Job: hold the pilot's camera and a light ring at the front of a racing quadcopter, between a floor and a roof 30.5 mm apart. The front face leans back 12 degrees. Its foot line on the floor is the datum.

Floor screws, M2.5, come up at 21 mm to each side, 3.1 mm behind the datum, and reach in 4 mm. Roof screws, M2.5, come down at 13.2 mm to each side, 8.6 mm behind it, and reach in 3.8 mm. Both run vertically.

The camera's lens barrel is 14 mm across and passes through, centred 17.7 mm up the face. M2 screws come from behind at 10.5 mm to each side of it and reach in 2.8 mm. The light ring is 28 mm outside, 18 mm inside and 1.4 mm thick, centred 16 mm up the face. Its two leads go to the rear in a 3.2 mm soft bush.

The camera weighs 12 g and landings reach 10 g, but this end also hits gates. 1,000 a year.

Crashes matter more than the camera's 1.2 N, so I mill the frame from aluminium 6061 plate, 5 mm thick, and anodise it. Top and feet are bevelled 12 degrees to lie flat on roof and floor. The M2.5 holes run vertically through the leaning plate, 4.8 mm deep; at the given positions they keep about 0.7 mm of wall, which is thin but rules out a lighter plate.

A round boss of 15.1 mm radius carries the ring in a seat 28.5 mm across and 1.2 mm deep, so the ring stands 0.2 mm proud. The lens hole is 14.5 mm. The camera's screws enter M2 threads in the frame itself, and a 3 mm hole grips the soft bush.

Weight comes off where little load runs: a 15 x 26 mm pocket, 2.2 mm deep behind the ring, leaves a 1.6 mm web, and two windows pierce each side strut. The feet spread to 52 mm.

CAD program (CadQuery, mm):

```python
"""Nose frame. The origin is the middle of its foot line: x across, y up the leaning face, z forward, square to the face.

NOSE places it in the craft, whose nose points to -y and whose ground is z = 0."""

from math import cos, radians, tan
import cadquery as cq

LEG_H = 37  # height of the floor's upper face above the ground
BAY_H = 30.5  # from floor to roof
Z_ROOF = LEG_H + BAY_H
INSIDE_R = 1.1  # inside corners, for a 2 mm cutter
LEAD_IN = 0.2  # chamfer at the mouth of a tapped hole
NOSE_Y = -88.8
NOSE_LEAN = 12
NOSE_T = 5
NOSE_H = BAY_H / cos(radians(NOSE_LEAN))
NOSE_TOP_SCREW = (13.2, -80.2)  # x, y in the product
NOSE_FOOT_SCREW = (21, -85.7)
NOSE_TAP = 4.8
RING_AT = 16
RING_D = 28
RING_SEAT = 1.2
NOSE_BOSS_R = 15.1
NOSE_WINDOWS = [[(15.3, 26.7), (17.5, 26.7), (19.8, 18), (16.4, 18)], [(16.3, 16.6), (20.2, 16.6), (22.3, 8.9), (14.9, 8.9)]]
LENS_AT = 17.7
LENS_HOLE = 14.5
SEAT_PLAY = 0.5  # across the seats of the bonded lights
NOSE_POCKET = (15, 26, 4, 2.2)  # width, height, corner and depth of the lightening pocket behind the ring
RING_LEAD = (0, 7.6, 3)  # x, y and diameter of the hole for the ring's leads
CAMERA_SCREW = 10.5  # to each side of the lens


def both(x, y):
    return [(x, y), (-x, y)]


NOSE = cq.Location((0, NOSE_Y, LEG_H), (90 - NOSE_LEAN, 0, 0))


def tapped_hole(d, depth):
    """Down the z axis of each place, with its lead-in."""
    profile = [(0, 0), (d / 2 + LEAD_IN, 0), (d / 2, -LEAD_IN), (d / 2, -depth), (0, -depth)]
    return cq.Workplane("XZ").polyline(profile).close().revolve(360, (0, 0), (0, 1)).val()


def nose_plate():
    """The front view, with room at the top for the bevel that the roof lies on."""
    top = NOSE_H + NOSE_T * tan(radians(NOSE_LEAN))
    heel = (14, 7.7)
    side = [(heel[0] - 4, heel[1] + 1.2), (17.2, 6.6), (17.2, 0), (26, 0), (26, 7.2), (23.6, 8.4), (17.2, top)]
    plate = (
        cq.Workplane("XY")
        .polyline(side + [(-x, y) for x, y in side[::-1]])
        .close()
        .extrude(-NOSE_T)
        .union(cq.Workplane("XY").center(0, RING_AT).circle(NOSE_BOSS_R).extrude(-NOSE_T))
    )
    plate = plate.edges("|Z").filter(lambda e: abs(e.Center().x) < 25 and 6 < e.Center().y < 9).fillet(INSIDE_R)
    plate = plate.edges("|Z").filter(lambda e: abs(e.Center().x) > 25.9 and e.Center().y > 6).fillet(1)
    for window in NOSE_WINDOWS:
        opening = cq.Workplane("XY").polyline(window).close().extrude(-NOSE_T).edges("|Z").fillet(INSIDE_R)
        plate = plate.cut(opening).cut(opening.mirror("YZ"))
    return plate


level = NOSE.inverse
bay = cq.Workplane("XY", origin=(0, NOSE_Y, LEG_H)).box(100, 100, BAY_H, centered=(True, True, False))
ring_seat = cq.Workplane("XY").center(0, RING_AT).circle((RING_D + SEAT_PLAY) / 2).extrude(-RING_SEAT)
pocket = (
    cq.Workplane("XY", origin=(0, RING_AT, -NOSE_T))
    .rect(*NOSE_POCKET[:2])
    .extrude(NOSE_POCKET[3])
    .edges("|Z")
    .fillet(NOSE_POCKET[2])
)
holes = (
    cq.Workplane("XY")
    .moveTo(0, LENS_AT)
    .circle(LENS_HOLE / 2)
    .moveTo(*RING_LEAD[:2])
    .circle(RING_LEAD[2] / 2)
    .pushPoints(both(CAMERA_SCREW, LENS_AT))
    .circle(2 / 2)
    .extrude(-NOSE_T)
)

nose = nose_plate().cut(ring_seat).cut(pocket).cut(holes)
nose = nose.intersect(cq.Workplane(obj=bay.val().moved(level)))
for x, y in both(*NOSE_TOP_SCREW):
    place = level * cq.Location((x, y, Z_ROOF))
    nose = nose.cut(cq.Workplane(obj=tapped_hole(2.5, NOSE_TAP).moved(place)))
for x, y in both(*NOSE_FOOT_SCREW):
    place = level * cq.Location((x, y, LEG_H), (180, 0, 0))
    nose = nose.cut(cq.Workplane(obj=tapped_hole(2.5, NOSE_TAP).moved(place)))

result = nose
```
